In a two-pole residual current device, a swinging carrier closes a contact arm under a toggle link's thrust and falls open when its latch folds. From its 2 mm pivot pin (x to the front, y up, z across from the arm's middle plane) it holds a 3 mm thick arm on a 3 mm pin at (-13, 2.5), whose sprung tail stops at (-6.3, 4), and a 1 mm latch pawl at z = 4.3 on a 2 x 8 mm stud at (11.9, 3.5), loaded with 89 N by estimate; the link's 1.8 mm leg swings 54° round that stud from (10.5, 0). It also takes the other pole's 2.5 mm pegs at (-3, 6.3) and (2, -7.6), limits a slotted trip lever at (-2.4, -4.1) and there holds a leg of its return spring, of 0.3 mm wire, at z = 6, pushes a reset leaf at (4, -9), lands on a case rib at (-10, 6) and clears a 5 mm spring at x = -5.5; 100,000 a year.

So many pegs, eyes and stops at different depths suit one moulding. Glass-filled, flame-retardant PBT is stiff and insulates the mechanism from the contact arm.

The body is a 2 mm plate beside the arm. The stud's load decides the rest: in the plate alone it would press with about 130 MPa, close to breaking the plastic. A boss lengthens the hole to 7.2 mm, of which the stud fills 6.8 mm. With the load 4 mm from the middle of that length, the peak is 89 / (2 × 6.8) × (1 + 6 × 4 / 6.8) = 30 MPa. A hub of the same length keeps the carrier square on its pivot.

The link's leg passes through a curved slot 2.3 mm wide, with 0.25 mm on each side, so the pawl takes the thrust and not the slot's edge.

A 1.4 mm peg limits the trip lever and runs on past it to hold its spring's leg, and a 2.4 mm one pushes the reset leaf. Beside the arm's spring the plate is relieved by 0.45 mm, which leaves 0.15 mm of room.

The model, in build123d:

```python
"""RCD carrier. It takes the link's 89 N by the pawl's stud, in a long boss, at under 30 MPa. The link's leg swings free in the curved slot,
whose end only stops the returning pawl. The low peg resets the relay as the contacts open."""

import math
from collections import namedtuple
from build123d import *

HALF = 8.9
WALL = 1.2
DRAFT = 0.6
SEAM = 0.02
PLAY = 0.1
GLIDE = 0.15
LOOSE = 0.2
ROOM, SUNK = HALF - WALL, WALL / 2  # from the arm's middle plane to the case's wall; half that wall's thickness
PIN_D = 2
RCD_SPRING = (0.7, 5, 13, 16.4, 8)
LATCH_R = 10.5
CARRIER_W = (2.2, 4.2)
HUB_W = -3
ARM_STOP = (-6.3, 5)
CROSSBARS = ((-3, 6.3), (2, -7.6))
CARRIER_HEEL = (-10, 6)
HEEL_FLAT = 2
ARM_SEAT = (-5.5, -1)
CROSSBAR_PEG = 2.6
HUB_R, EYE_R, STOP_R, PEG_PAD_R = 2.1, 2.2, 1, 1.6
Toggle = namedtuple("Toggle", "name lift crank link wire bend peg rim eye trip paddle paddle_end arm_at pin arm_t spring let_in")
RCD = Toggle("RCD", lift=12, crank=3.3, link=13.3, wire=1.8, bend=1.8, peg=-120, rim=2.8, eye=3.4,
             trip=11, paddle=(-17.5, -5.5), paddle_end=-1.2, arm_at=(-13, 2.5), pin=(3, 6), arm_t=3, spring=RCD_SPRING, let_in=2)
PEG_R = 0.7
PEG_AT = 4.7
PAWL_REACH = (3.8, 68)
PAWL_R = 2.15
PAWL_FOLD = 54
RESET_PEG = (4, -9)
RESET_PEG_R = 1.2


def polar(radius, angle, about=(0, 0)):
    return about[0] + radius * math.cos(math.radians(angle)), about[1] + radius * math.sin(math.radians(angle))


def plus(a, b):
    return a[0] + b[0], a[1] + b[1]


def heading(a, b):
    return math.degrees(math.atan2(b[1] - a[1], b[0] - a[0]))


PAWL_AT = polar(*PAWL_REACH, (LATCH_R, 0))


def outline(*points, r=0):
    area = sum(a[0] * b[1] - b[0] * a[1] for a, b in zip(points, points[1:] + points[:1]))
    with BuildSketch() as sketch:
        Polygon(*(points if area > 0 else points[::-1]), align=None)
        if r:
            fillet(sketch.vertices(), r)
    return sketch.sketch


def disc(radius, at=(0, 0)):
    with BuildSketch() as sketch:
        with Locations(at):
            Circle(radius)
    return sketch.sketch


def slot(a, b, radius):
    with BuildSketch() as sketch:
        with Locations(((a[0] + b[0]) / 2, (a[1] + b[1]) / 2)):
            SlotCenterToCenter(math.dist(a, b), 2 * radius, rotation=heading(a, b))
    return sketch.sketch


def prisms(sketches, start, end, draft, on):
    plane, way = on.offset(start), on.z_dir * math.copysign(1, end - start)
    solids = []
    for sketch in sketches if isinstance(sketches, list) else [sketches]:
        for face in sketch.faces():
            prism = Solid.extrude(plane * face, way * abs(end - start))
            walls = [wall for wall in prism.faces() if draft and abs(wall.normal_at().dot(way)) < 0.01]
            solids.append(prism.draft(walls, Plane(plane.origin, z_dir=way), draft) if draft else prism)
    return solids


def pad(sketches, start, end, draft=0, on=Plane.XY, mode=Mode.ADD):
    """Extrudes one sketch or several from start to end along a plane's normal; with draft they narrow toward the end."""
    add(prisms(sketches, start, end, draft, on), mode=mode)


def cut(sketches, start, end, draft=0, on=Plane.XY):
    pad(sketches, start, end, draft, on, Mode.SUBTRACT)


def carrier_features(kind, hand, back, outline_=None):
    """Plate, hub, and the seat and stop of the contact arm; hand is the side of the arm on which the plate lies."""
    near, far, heel = hand * CARRIER_W[0], hand * back, CARRIER_HEEL[1] - kind.rim
    rim = [(0, 0), kind.arm_at, (kind.arm_at[0], heel), (CARRIER_HEEL[0] + HEEL_FLAT, heel),
           *([CROSSBARS[0], (0, 0), CROSSBARS[1]] if kind is RCD else [ARM_STOP, (0, 0)])]
    rear = Sketch() + [slot(a, b, kind.rim) for a, b in zip(rim, rim[1:])]
    pad(rear + outline_ if outline_ else rear, far, near)
    pad(disc(HUB_R), near, hand * HUB_W, DRAFT)
    pad(disc(kind.pin[0] / 2 + 1, kind.arm_at), near, hand * (kind.arm_t / 2 + PLAY))
    pad(disc(STOP_R, ARM_STOP), near, hand * (2 * GLIDE - kind.arm_t / 2), DRAFT)
    cut([disc(PIN_D / 2 + PLAY), disc((kind.pin[0] - SEAM) / 2, kind.arm_at)], far, hand * HUB_W)
    if kind is RCD:  # relieved beside the arm's spring
        cut(slot(plus(ARM_SEAT, (0, SUNK)), plus(ARM_SEAT, (0, -kind.spring[2])), EYE_R), near, hand * (kind.spring[1] / 2 + GLIDE))


latch, peg, (reach, angle) = (LATCH_R, 0), polar(PEG_AT, RCD.peg), PAWL_REACH
web = outline(CROSSBARS[1], (LATCH_R, LOOSE - RCD.eye), PAWL_AT, polar(PAWL_R, angle, PAWL_AT), (LATCH_R - 1, CROSSBARS[0][1]), CROSSBARS[0])
pads = [disc(RCD.eye, latch), disc(PAWL_R, PAWL_AT), slot((0, 0), peg, PEG_PAD_R), slot(CROSSBARS[1], RESET_PEG, PEG_PAD_R)]
with BuildSketch() as swing:
    with BuildLine(mode=Mode.PRIVATE):
        way = CenterArc(PAWL_AT, reach, angle + 180 - PAWL_FOLD - 2, PAWL_FOLD + 2)
    SlotArc(way, RCD.wire + 2 * LOOSE + PLAY)
with BuildPart() as carrier:
    carrier_features(RCD, 1, CARRIER_W[1], web + pads)
    pad(disc(PEG_R, peg), CARRIER_W[1], ROOM - PEG_R)
    pad([disc(HUB_R, PAWL_AT), disc(RESET_PEG_R, RESET_PEG)], CARRIER_W[0], HUB_W, DRAFT)
    cut([swing.sketch, *[disc(CROSSBAR_PEG / 2, at) for at in CROSSBARS]], *CARRIER_W)
    cut(disc((PIN_D - SEAM) / 2, PAWL_AT), HUB_W, CARRIER_W[1])

result = carrier.part
```
